Under a drone's hub, each retracting leg needs a hinge mount. Take the hinge pin's axis as datum: the hub plate's underside is 22 mm above, and M3 screws reach threaded posts in the hub 7 mm inboard on the centre line and 27 mm outboard, 8 mm to each side. The leg's head with its bush flanges is 33 mm wide on a 6 mm pin and swings from 25° to 85° outboard. A drive plate lies against the rear side, 25 mm from the centre, with M3 screws 19 mm up, at 6 mm inboard and 20 mm outboard. A spring's wire eye is held on a 2 mm pin 37 mm outboard and 18.5 mm up. A landing puts 21 N m and about 780 N on the hinge; ten a year serve both left and right.

The landing moment has to spread into a thin hub plate, so the base is long: 52 mm, with its screws 34 mm apart. The inner screw then sees at most about 21 N m / 34 mm = 620 N, which an M3 carries.

The bracket is milled from 6061 as one piece. Below a 6 mm base stand two cheeks, 8.4 mm thick and 33.2 mm apart, which leaves the leg's head 0.2 mm of play. The drive's link pushes on the leg beside its rear face, so the rear cheek takes nearly all of the hinge's load: the pin bears on it with at most 780 / (8.4 x 6) = 15 MPa, which is little for 6061. A 5 mm radius joins each cheek to the base.

The screw heads sink 3 mm into the underside. Threads for the drive plate are cut in both sides, so the same bracket fits left and right. A narrow nose with a 4 mm slot takes the spring's eye, and its pin crosses the slot. A 24 x 29 mm window lightens the base.

The part in build123d (millimetres):

```python
"""Leg bracket."""

from build123d import *

LOWER_Z = 421
LEG_Z = 399
LEG_PIN_D = 6
LEG_BASE_BACK, LEG_BASE_FRONT, LEG_BASE_T, LEG_BASE_W, CHEEK_GAP, CHEEK_R, CHEEK_ROOT = -12, 40, 6, 50, 33.2, 10, 5
LEG_BASE_SCREWS = [(-7, 0), (27, -8), (27, 8)]
LEG_BASE_WINDOW, LEG_BASE_WINDOW_X = (24, 29, 4.5), 10
GEAR_PLATE_SCREWS = [(-6, 19), (20, 19)]
ANCHOR, ANCHOR_SLOT, NOSE_W, NOSE_L = (37, 18.5), 4, 16, 6
LEG_TOP = LOWER_Z - LEG_Z
PITCH = {2.5: 0.45, 3: 0.5, 4: 0.7, 7: 0.75, 8: 1}
CLEAR = {2.5: 2.9, 3: 3.4, 4: 4.5}
DOWN = (Align.CENTER, Align.CENTER, Align.MAX)


def tapped(d, depth):
    """A blind thread with its deeper core hole, at the present locations."""
    Cylinder(d / 2, depth, align=DOWN, mode=Mode.SUBTRACT)
    Cylinder((d - PITCH[d]) / 2, depth + 3 * PITCH[d], align=DOWN, mode=Mode.SUBTRACT)


FLIP = Rot(180, 0, 0)

low = LEG_TOP - LEG_BASE_T
with BuildPart() as bracket:
    with BuildSketch(Plane.XZ) as side:
        Polygon((LEG_BASE_BACK, -CHEEK_R), (CHEEK_R, -CHEEK_R), (CHEEK_R, low), (LEG_BASE_FRONT, low), (LEG_BASE_FRONT, LEG_TOP), (LEG_BASE_BACK, LEG_TOP), align=None)
        fillet(side.vertices().group_by(Axis.Y)[0], CHEEK_R)
        fillet(side.vertices().sort_by_distance((CHEEK_R, low))[0], CHEEK_ROOT)
    extrude(amount=LEG_BASE_W / 2, both=True)
    with Locations((0, 0, low)):
        Box(LEG_BASE_W, CHEEK_GAP, 2 * LEG_TOP, align=DOWN, mode=Mode.SUBTRACT)
    with BuildSketch(Plane.XY.offset(LEG_TOP)) as base:
        with Locations((LEG_BASE_BACK - 5, 0)):
            Rectangle(LEG_BASE_FRONT - NOSE_L - LEG_BASE_BACK + 5, LEG_BASE_W + 10, align=(Align.MIN, Align.CENTER))
            Rectangle(LEG_BASE_FRONT - LEG_BASE_BACK + 5, NOSE_W, align=(Align.MIN, Align.CENTER))
        fillet(base.vertices().sort_by_distance((LEG_BASE_FRONT - NOSE_L, 0))[:2], 2)
        with Locations((ANCHOR[0] + 5, 0)):
            SlotOverall(18, ANCHOR_SLOT, mode=Mode.SUBTRACT)  # takes the spring's eye
        with Locations((LEG_BASE_WINDOW_X, 0)):
            RectangleRounded(*LEG_BASE_WINDOW, mode=Mode.SUBTRACT)
    extrude(amount=-2 * LEG_TOP, mode=Mode.INTERSECT)
    with Locations(*[Pos(x, y, low) * FLIP for x, y in LEG_BASE_SCREWS]):
        CounterBoreHole(CLEAR[3] / 2, 3, 3)
    with Locations(*[Pos(x, s * LEG_BASE_W / 2, z) * Rot(-90 * s, 0, 0) for x, z in GEAR_PLATE_SCREWS for s in (-1, 1)]):
        tapped(3, 7)
    with Locations(Plane.XZ):
        Hole(LEG_PIN_D / 2)
        with Locations(ANCHOR):
            Hole(1)

result = bracket.part
```
